- Top plate of a coffee brewer's press. It ties two guide rods together and holds the motor whose screw pushes the piston down.
- Datum: the screw's axis, at the top of the rods.
- Rods: 10 mm, tapped M6, 46 mm each side of the axis.
- Motor: stands on top, 46 mm square, with two M4 threads, 10 mm deep, 18 mm each side of the axis. Seen from above, their line is turned 55° clockwise from the rods' line.
- The 10 mm lead screw passes down through the middle.
- Load: 2.36 kN, pushing the motor up and away from the rods, when the brewing pressure reaches its 12 bar limit. It is repeated at 9 bar for every coffee.
- Warm, damp air. 4,000 a year.

Brewing pressure tries to lift the motor off the rods, so this plate is a short beam loaded in the middle. I take the worst case, all 2.36 kN at the centre of the 92 mm span: 54 N m.

The plate is stainless 304, 116 × 56 mm and 8 mm thick. Across the 12 mm hole for the screw, (56 − 12) × 8²/6 = 469 mm³, which gives 116 MPa. A 6 mm plate would reach 206 MPa, about the steel's yield.

A flat plate needs no bending or welding. The outline is laser-cut and the screw holes are drilled. The rods' M6 screws go through 6.6 mm holes from above. Two countersunk M4 screws hold the motor from below, each carrying 1.18 kN, or 134 MPa on its thread. The corners are rounded to 12 mm.

CAD program (FreeCAD, mm):

```python
"""Brewer bridge."""

import FreeCAD as App
import Part
from FreeCAD import Vector

ARM_TURN = 55
GUIDE_R = 46
BRIDGE_T = 8
DRIVE_SCREW = 18


def holes(body, diameter, *places):
    drills = [Part.makeCylinder(diameter / 2, BRIDGE_T, Vector(x, y, 0)) for x, y in places]
    return body.cut(drills)


def countersinks(body, size, *places):
    """For ISO 10642 screws, from the underside."""
    hole_r = (size + 0.4) / 2
    head_r = 1.13 * size
    # 90 degree countersink: as deep as the radius shrinks
    depth = head_r - hole_r
    sinks = [Part.makeCone(head_r, hole_r, depth, Vector(x, y, 0)) for x, y in places]
    return holes(body, 2 * hole_r, *places).cut(sinks)


def pair(u, v=0):
    return [(-u, v), (u, v)]


bridge = Part.makeBox(2 * (GUIDE_R + 12), 56, BRIDGE_T, Vector(-(GUIDE_R + 12), -56 / 2, 0))
upright = [
    e for e in bridge.Edges
    if abs(e.Vertexes[0].Z - e.Vertexes[-1].Z) > BRIDGE_T / 2
]
bridge = bridge.makeFillet(12, upright)
bridge = holes(bridge, 12, (0, 0))
bridge = holes(bridge, 6.6, *pair(GUIDE_R))
bridge.rotate(Vector(0, 0, 0), Vector(0, 0, 1), ARM_TURN)

result = countersinks(bridge, 4, *pair(DRIVE_SCREW)).removeSplitter()
Part.show(result)
```
